A strip heater, 200 × 80 × 6 mm, warms well only if its whole face is pressed on the metal below, yet just two M6 studs, on its long centreline 60 mm either side of its middle, are there to do it, through nuts and 18 mm disc springs. The part that spreads their force over the heater's back works at up to 300 °C, must clear a block of leads that fills the last 8 mm of one end, and has 14 mm of height before the insulation. On some heaters it also carries a thermal fuse, a cut-out or a sensor that must feel the heater's temperature: their feet, up to 12 × 46 mm, lie lengthwise 18 mm either side of the centreline, each on an M4 stud 17 mm from the middle. With four heaters in an oven, 1,600 are needed a year.

Two studs press at two points, so the part between them and the heater must be stiff. I fold 1.2 mm sheet into a channel with its flanges standing away from the heater. With 10 mm flanges it is more than 40 times as stiff along its length as the flat sheet, and it stays 4 mm short of the insulation.

The web is 80 mm wide, as wide as the heater, so the flanges stand over the heater's long edges and press there too. At 180 mm long it ends 2 mm before the block of leads. It is the same at both ends, so it cannot be fitted the wrong way round.

The web's flat inside gives the fuse, cut-out and sensor a seat only 1.2 mm from the heater's back, and their studs are welded on where needed.

The material is 304 stainless, laser-cut, folded and passivated. It needs no coating, which 300 °C would burn off. Two 6.6 mm holes pass the studs.

The model, in FreeCAD:

```python
"""Heater brace."""

import FreeCAD as App
import Part
from FreeCAD import Vector

SHEET = 1.2
CLEAR_M6 = 6.6
HEATER_W = 80
HEATER_STUDS = (-60, 60)
BRACE_L = 180
BRACE_H = 10


def rounded_block(width, length, bottom, top, radius):
    """Block centred on the Z axis, with its two long bottom edges rounded."""
    block = Part.makeBox(width, length, top - bottom, Vector(-width / 2, -length / 2, bottom))
    edges = [e for e in block.Edges
             if abs(e.CenterOfMass.y) < 1e-6 and abs(e.CenterOfMass.z - bottom) < 1e-6]
    return block.makeFillet(radius, edges)


def holes(places, d, reach=2 * SHEET):
    return [Part.makeCylinder(d / 2, 2 * reach, Vector(x, y, -reach)) for x, y in places]


outside = rounded_block(HEATER_W, BRACE_L, 0, BRACE_H, 2 * SHEET)
inside = rounded_block(HEATER_W - 2 * SHEET, BRACE_L + 2, SHEET, BRACE_H + 1, SHEET)
brace = outside.cut(inside)
brace = brace.cut(holes([(0, y) for y in HEATER_STUDS], CLEAR_M6))

result = brace.removeSplitter()
Part.show(result)
```
